- The large front wheel of a toy's track is split into two halves, one on each side of a central ABS frame; this is one half, and the same piece serves both sides.
- Distances from the track's middle plane: frame face 5.8; belt lugs, 2.6 high, 7 to 10.1; axle end 17; belt edge 24.
- The belt wraps 146° at radius 26.5.
- The axle is 3 mm steel, knurled over its last 5 mm to 3.15 across the crests. It must turn with the wheel.
- Worst load: about 39 N on each half, from a hand leaning on the toy while a track is blocked. Speed about 76 rpm.
- The outer face is a main part of the toy's side view.
- Indoor use, without oiling; 400,000 a year.

At 39 N a half, this idler needs a stiff rim. The tread runs from 10.5, clear of the lugs, to 21, with a 1.8 wall on a 1.8 web. Six ribs, 1.3 thick, tie rim and hub together behind the web.

For the side view, the web has eighteen 4 mm holes on a radius of 21.5, with six low spokes and a ring on its face. The holes are 7.5 apart, so 3.5 of web remains between them, and the ribs pass through those gaps uncut.

I use acetal because the hub's end rubs on the ABS frame without oil. The hub starts at 6.1, which gives 0.3 of play. Its bore guides the axle, then grips the knurl with a 2.95 seat over the last 5 mm. The holes shut off in the middle of the web, so a two-plate mould forms everything along the axle.

CAD program (build123d, mm):

```python
"""Front wheel."""

import math
from functools import cache
from build123d import *

WALL = 1.8
DRAFT, FINE_DRAFT = 1.0, 0.6            # shells; ribs, bores and treads
RIB = 1.3
LEAD_IN = 0.4
FRONT_R = 26.5
END_PLAY = 0.3
FRAME_HALF = 5.8
HUB_FROM = FRAME_HALF + END_PLAY
TREAD_FROM = 10.5
AXLE_L = 34
AXLE_KNURL = 5
AXLE_GRIP = 2.95
AXLE_CREST = 3.15                       # across the crests of the axle's knurl
HUB_D = 6.4
FRONT_TO, FRONT_WEB = 21, 19.5
FRONT_HOLES, FRONT_HOLE_D, FRONT_HOLE_R, SPOKES = 18, 4, 21.5, 6
UP = (Align.CENTER, Align.CENTER, Align.MIN)


def lean(height, angle=DRAFT):
    return abs(height) * math.tan(math.radians(angle))


def polar(centre, radius, angle):
    return (centre[0] + radius * math.cos(math.radians(angle)), centre[1] + radius * math.sin(math.radians(angle)))


def bearing(a, b):
    return math.degrees(math.atan2(b[1] - a[1], b[0] - a[0]))


def shape(points, rounds=(), radius=0):
    """A polygon, with the corners whose numbers are listed rounded."""
    with BuildSketch() as sketch:
        Polygon(*points, align=None)
        if rounds:
            fillet([sketch.vertices().sort_by_distance((*points[k], 0))[0] for k in rounds], radius)
    return sketch.sketch


def discs(places, d, bore=0):
    with BuildSketch() as sketch:
        with Locations(*places):
            Circle(d / 2)
            if bore:
                Circle(bore / 2, mode=Mode.SUBTRACT)
    return sketch.sketch


def strip(a, b, width=RIB):
    turn = bearing(a, b) + 90
    return shape([polar(a, width / 2, turn), polar(a, -width / 2, turn), polar(b, -width / 2, turn), polar(b, width / 2, turn)])


def prism(sketch, z0, z1, angle=DRAFT):
    """The sketch at z0, drawn up or down to z1; its sides lean inward by the draft."""
    solids = []
    for face in sketch.faces():
        with BuildPart() as body:
            extrude(face.moved(Pos(0, 0, z0)), abs(z1 - z0), dir=(0, 0, z1 - z0))
            if angle:
                sides = [f for f in body.faces() if abs(f.normal_at().Z) < 0.5]
                draft(sides, Plane((0, 0, z0), z_dir=(0, 0, z1 - z0)), angle)
        solids += body.solids()
    return solids


def turned(profile, at=(0, 0)):
    """A body of revolution about an upright axis from (radius, z) corners."""
    with BuildPart() as body:
        with BuildSketch(Plane.XZ):
            Polygon(*profile, align=None)
        revolve(axis=Axis.Z)
    return body.solid().moved(Pos(*at))


def tread(radius, z):
    """The radius of a tread at z, less its draft."""
    return radius - lean(z - TREAD_FROM, FINE_DRAFT)


def idler_hub(to, d=HUB_D):
    """A hub whose end runs against the frame."""
    return prism(discs([(0, 0)], d), to, HUB_FROM, FINE_DRAFT)


def axle_bore():
    """A drafted guide, then a straight seat for the axle's knurl."""
    end, seat, guide = AXLE_L / 2, AXLE_L / 2 - AXLE_KNURL, AXLE_CREST / 2 + 0.02
    mouth = guide + lean(seat - HUB_FROM, FINE_DRAFT)
    return turned([(0, HUB_FROM), (mouth + LEAD_IN, HUB_FROM), (mouth, HUB_FROM + LEAD_IN), (guide, seat - LEAD_IN), (AXLE_GRIP / 2, seat), (AXLE_GRIP / 2, end), (0, end)])


def spokes(count, inner, outer, z0, z1, first=0):
    return [solid for k in range(count) for solid in
            prism(strip(polar((0, 0), inner, first + k * 360 / count), polar((0, 0), outer, first + k * 360 / count)), z0, z1, FINE_DRAFT)]


@cache
def make_front_wheel():
    under, inner = FRONT_WEB - WALL, FRONT_R - WALL
    with BuildPart() as wheel:
        add(turned([(0, under), (tread(inner, under), under), (inner, TREAD_FROM), (FRONT_R - LEAD_IN, TREAD_FROM), (FRONT_R, TREAD_FROM),
                    (tread(FRONT_R, FRONT_TO), FRONT_TO - LEAD_IN), (FRONT_R - LEAD_IN, FRONT_TO), (inner + 0.2, FRONT_TO), (inner - 0.2, FRONT_WEB),
                    (HUB_D / 2 + 1.5, FRONT_WEB), (HUB_D / 2, FRONT_WEB + 0.8), (HUB_D / 2 - 0.8, FRONT_WEB + 0.8),
                    (HUB_D / 2 - 1.2, AXLE_L / 2 + WALL), (0, AXLE_L / 2 + WALL)]))
        add(idler_hub(under))
        between = 180 / FRONT_HOLES
        add(spokes(SPOKES, 2, inner + 0.5, under, TREAD_FROM + 2, between))
        # Raised spokes and ring on the face
        ring = FRONT_HOLE_R - FRONT_HOLE_D
        add(spokes(SPOKES, 4, ring - 0.5, FRONT_WEB, FRONT_WEB + 0.8, between))
        add(prism(discs([(0, 0)], 2 * ring, 2 * (ring - RIB)), FRONT_WEB, FRONT_WEB + 1))
        with PolarLocations(FRONT_HOLE_R, FRONT_HOLES):
            Cylinder(FRONT_HOLE_D / 2, FRONT_TO, align=UP, mode=Mode.SUBTRACT)
        add(axle_bore(), mode=Mode.SUBTRACT)
    return wheel.part


result = make_front_wheel()
```
